Shape the rear half of a robot's chest shell, open enough to show and cool what is inside. Datum: centre of the chest frame's foot; y back, z up. A front half meets it at y 0.

- Frame: back face at y 37, with M3 threads at x ±63, z 163 and x ±22, z 6.
- Battery: x ±55, y up to 109, z 38 to 160.
- Shoulder tubes: 70 mm across, through x ±129.7, z 170.6, rising outward at 25°. A 4 mm cable passes behind each.
- Lifting eyes at x ±44, y 64, standing on z 177, rings 36 mm across; they may stop at any angle. Each stands on a metal block 27 mm wide, from y 37 to 75 and z 162 to 177.
- Neck above and waist below need room to move.
- Controls at z 26, below the battery: stop button in a 16 mm hole, 34 mm deep, at x 0; power button and charging socket, 12 mm, at x ±24.
- Must bear a hard slap on the stop button.
- 100 a year, indoors.

A shell with windows on every side and posts inside would need a costly mould with slides. For 100 a year I sinter it from PA12 and paint it.

The body is faceted, 244 mm at its widest. The walls are 3.5 mm measured level; square to the slopes that leaves 2.6 mm under the control panel and 2 mm beside the neck, still enough to sinter soundly. Its back stands at y 115, just clear of the battery. Four 9.5 mm posts reach in to the frame, and their M3 heads sit deep in the posts, so the screws clamp only 3.5 mm of plastic against metal. The lower two stand close under the control panel and take the slap.

The panel is a flat of 80 x 32 mm at y 116, below the battery, where the button's barrel has depth. Round each shoulder tube the opening is 72 mm, with a notch behind for the cable. A slot of 132 x 44 mm lets both eyes turn with 4 mm to spare.

The side windows are cut with splayed edges. Cut straight through the sloping walls, they would leave knife edges.

The model, in build123d:

```python
"""Back cage."""

import math
from build123d import *

X, Y, Z = Vector(1, 0, 0), Vector(0, 1, 0), Vector(0, 0, 1)
CUT, KEEP = Mode.SUBTRACT, Mode.INTERSECT
FAR = 400  # a cut that runs right through
SPLAY = (25, 120)  # from the middle of a shell to both ends of the cut for a splayed window


def frame(at, z, x):
    return Location(Plane(origin=at, x_dir=x, z_dir=z))


WAIST_PITCH_Z, WAIST_RISE = 1018, 88
WAIST_ROLL_Z = WAIST_PITCH_Z + WAIST_RISE
SHOULDER_X, SHOULDER_Z, SLANT = 195, 1362, 25
CLEAR = {2: 2.2, 2.5: 2.7, 3: 3.4, 4: 4.5, 5: 5.5, 6: 6.6}
COUNTERBORE = {2: 4.4, 2.5: 5.2, 3: 6.2, 4: 7.6, 5: 9.5, 6: 11}
FORK_BASE = 46
FORK_BASE_T = 9
CORE_Z = WAIST_ROLL_Z + FORK_BASE + FORK_BASE_T
CORE_TOP = 177
CORE_HALF = 37
SHOULDER_REACH = 72
SEAT_LENGTH = 52
SEAT_TUBE = 70
SHOULDER_AXIS = Location((SHOULDER_X, 0, SHOULDER_Z), (0, -SLANT, 0))
SHOULDER_PITCH_FRAME = frame((-SHOULDER_REACH, 0, 0), X, Y)
EYE_AT = (44, 64)
EYE_WELL = 44
CAGE_ROWS = [(-23, 63, 61, 40, 28, 63, 42), (34, 82, 84, 34, 28, 115, 62), (84, 110, 100, 40, 28, 115, 62), (107, 122, 102, 50, 28, 115, 64),
             (151, 112, 102, 60, 28, 115, 64), (189, 91, 84, 48, 28, 109, 58), (217, 70, 60, 38, 26, 74, 40), (240, 37, 30, 22, 14, 38, 24)]
CAGE_WALL, CAGE_CORNER, CAGE_SEAM, CAGE_DEPTH = 3.5, 14, 0.2, 120
CAGE_FOCUS = 110  # the side windows are splayed, from this far beyond the seam
CAGE_CABLE = 13  # notch behind each shoulder
CAGE_NECK, CAGE_WAIST = [(46, 250), (32, 227, 5)], [(41, -7, 10), (41, -20, 3), (90, -20), (90, -35)]  # right halves of the notches
CAGE_BREAST = [[(37, 210, 8), (57, 148, 20), (35, 89, 6)], [(29, 75, 4), (11, 35, 9)]]  # right halves of the middle windows
CAGE_WINDOWS = [[(78, 180, 3), (90, 151, 6), (66, 114, 3), (70, 151, 20)], [(42, 39, 4), (69, 10, 6), (58, -13, 5), (36, 5, 8)], [(56, 211, 2), (76, 192, 2), (64, 183, 3)]]
CAGE_FRONT_RIB, CAGE_BACK_RIB = [(109, 141, 2), (95, 107, 20), (65, 33, 3), (50, 51, 4), (61, 99, 15)], [(94, 112, 3), (68, 50, 3), (58, 58, 3), (62, 100, 6)]
CAGE_BACK_WINDOWS = [[(40, 178, 8), (48, 150, 10), (40, 126, 6)], [(42, 112, 6), (30, 62, 8)]]
CAGE_POSTS, CAGE_POST = [(x * way, z) for way in (-1, 1) for x, z in ((63, 163), (22, 6))], 9.5
PANEL_AT, PANEL = (0, 116, 26), (80, 32, 14)  # width, height, corner
CONTROLS = {"Stop button": (0, 16, 30, 27, 34), "Power button": (24, 12, 14, 3, 18), "Charging socket": (-24, 12, 15, 6, 14)}


def outline(corners):
    """A face through corners (u, v); a third number is the corner's radius, or its chamfer if negative."""
    points = [Vector(*c[:2]) for c in corners]
    if sum(a.cross(b).Z for a, b in zip(points, points[1:] + points[:1])) < 0:
        return outline(corners[::-1])
    turns = []
    for k, corner in enumerate(corners):
        here, size = points[k], corner[2] if len(corner) > 2 else 0
        back, on = (points[k - 1] - here).normalized(), (points[(k + 1) % len(points)] - here).normalized()
        half = math.radians(back.get_angle(on)) / 2
        leg = size / math.tan(half) if size > 0 else -size
        middle = here + (back + on).normalized() * (size / math.sin(half) - size) if size > 0 else None
        turns.append((here + back * leg, middle, here + on * leg))
    return closed(turns)


def closed(turns):
    """Straight lines from turn to turn; a turn is (start, middle of its arc or None, end)."""
    edges = []
    for (start, middle, end), following in zip(turns, turns[1:] + turns[:1]):
        if (end - start).length > 1e-6:
            edges.append(Edge.make_line(start, end) if middle is None else Edge.make_three_point_arc(start, middle, end))
        if (following[0] - end).length > 1e-6:
            edges.append(Edge.make_line(end, following[0]))
    return Face(Wire(edges))


def both(half):
    """The corners of a symmetric outline, from those of its right half."""
    return [*half, *((-c[0], *c[1:]) for c in half[::-1])]


def disc(d, u=0, v=0):
    return Pos(u, v) * Face(Wire.make_circle(d / 2))


def pad(width, height, radius=0, u=0, v=0):
    return outline([(u + i * width / 2, v + k * height / 2, radius) for i, k in ((-1, -1), (1, -1), (1, 1), (-1, 1))])


def through(front_view, y0, y1, mode=Mode.ADD):
    extrude(Plane.XZ.offset(-y0) * front_view, y1 - y0, dir=Y, mode=mode)


def upward(plan, z0, z1, mode=Mode.ADD, place=Location()):
    extrude(place * Pos(0, 0, z0) * plan, z1 - z0, dir=Plane(place).z_dir, mode=mode)


def turned(profile, mode=Mode.ADD, places=(Location(),)):
    """Revolves corners (diameter, z) about the z axis of each place."""
    solid = Solid.revolve(Plane.XZ * outline([(c[0] / 2, *c[1:]) for c in profile]), 360, Axis.Z)
    add([place * solid for place in places], mode=mode)


def holes(places, d, depth):
    """Holes that run along -z of each place."""
    turned([(0, 0), (d, 0), (d, -depth), (0, -depth)], CUT, places)


def counterbored(places, m, depth, above):
    """Clearance holes under heads that bear on each place, with their counterbores above."""
    turned([(0, above), (COUNTERBORE[m], above), (COUNTERBORE[m], 0), (CLEAR[m], 0), (CLEAR[m], -depth), (0, -depth)], CUT, places)


def splayed(skin, corners, way, focus):
    """The cutter for a window in a wall that slopes away. Its corners (x, z, radius) lie on the skin, toward way along y; its sides run toward an upright line, focus beyond the middle, and so leave no knife edge."""
    depths = [max(way * at.Y for at, _ in skin.find_intersection_points(Axis((x, 0, z), Y))) for x, z, _ in corners]
    sections = [Plane.XZ.offset(-way * end) * outline([(x * (end + focus) / (depth + focus), z, r) for (x, z, r), depth in zip(corners, depths)]) for end in SPLAY]
    return Solid.make_loft([section.outer_wire() for section in sections], ruled=True)


def shoulder_seat_places():
    """The places of the left and right shoulder tubes, from the centre of the chest frame's foot, with z outward along each tube."""
    left = Pos(0, 0, -CORE_Z) * SHOULDER_AXIS * SHOULDER_PITCH_FRAME
    return left, Rot(0, 0, 180) * left


def cage_body(way, wall):
    """One half of the faceted chest, toward way along y, or the room inside it."""
    sections = []
    for k, (z, half, front, breast, side, back, spine) in enumerate(CAGE_ROWS):
        depth, flat = (front, breast) if way < 0 else (back, spine)
        corners = [(half - wall, -way), (half - wall, way * (side - wall / 2), CAGE_CORNER - wall), (flat - wall / 2, way * (depth - wall), CAGE_CORNER - wall)]
        lift = {0: -wall * (way < 0), len(CAGE_ROWS) - 1: -wall / 3}.get(k, 0)
        sections.append(Pos(0, 0, z + lift) * outline(both(corners)).outer_wire())
    return Solid.make_loft(sections, ruled=True)


def panel_blister(wall, mode):
    through(pad(PANEL[0] - 2 * wall, PANEL[1] - 2 * wall, PANEL[2] - wall, 0, PANEL_AT[2]), PANEL_AT[1] - 30 - wall, PANEL_AT[1] - wall, mode)


def post_places(way, y):
    return [frame((x, way * y, z), way * Y, X) for x, z in CAGE_POSTS]


def way_of(place, direction=Z):
    return (place * Pos(direction)).position - place.position


way = 1

middle, rib = (CAGE_BREAST, CAGE_FRONT_RIB) if way < 0 else (CAGE_BACK_WINDOWS, CAGE_BACK_RIB)
skin = cage_body(way, CAGE_WALL / 2)
sides = [splayed(skin, [(s * x, z, r) for x, z, r in w], way, CAGE_FOCUS) for w in (*(CAGE_WINDOWS if way < 0 else CAGE_WINDOWS[:2]), rib) for s in (-1, 1)]
with BuildPart() as cage:
    add(cage_body(way, 0))
    if way > 0:
        panel_blister(0, Mode.ADD)
    with BuildPart(mode=CUT):  # the inside, the side windows and the shoulders' openings, less the posts that stand on the chest frame
        add([cage_body(way, CAGE_WALL), *sides])
        for seat in shoulder_seat_places():
            upward(disc(SEAT_TUBE + 2), -SEAT_LENGTH, 20, place=seat)
        if way > 0:
            panel_blister(CAGE_WALL, Mode.ADD)
            for seat in shoulder_seat_places():
                behind = frame(seat.position, way_of(seat), Y)
                upward(pad(2 * CAGE_CABLE, CAGE_CABLE, CAGE_CABLE / 2 - 1, SEAT_TUBE / 2), -SEAT_LENGTH, 20, place=behind)
        turned([(0, 0), (CAGE_POST, 0), (CAGE_POST, CAGE_DEPTH), (0, CAGE_DEPTH)], CUT, post_places(way, CORE_HALF))
    for window in (*middle, CAGE_NECK, CAGE_WAIST):
        through(outline(both(window)), -way, way * CAGE_DEPTH, CUT)
    counterbored(post_places(way, CORE_HALF + CAGE_WALL), 3, CAGE_WALL, CAGE_DEPTH)
    if way > 0:
        for x, hole, *_ in CONTROLS.values():
            holes([frame(PANEL_AT, Y, X) * Pos(x, 0)], hole + 0.4, CAGE_WALL)
        upward(pad(2 * EYE_AT[0] + EYE_WELL, EYE_WELL, EYE_WELL / 2, 0, EYE_AT[1]), CORE_TOP, FAR, CUT)
    through(pad(2 * FAR, 2 * FAR), way * CAGE_SEAM, way * FAR, KEEP)

result = cage.part
```
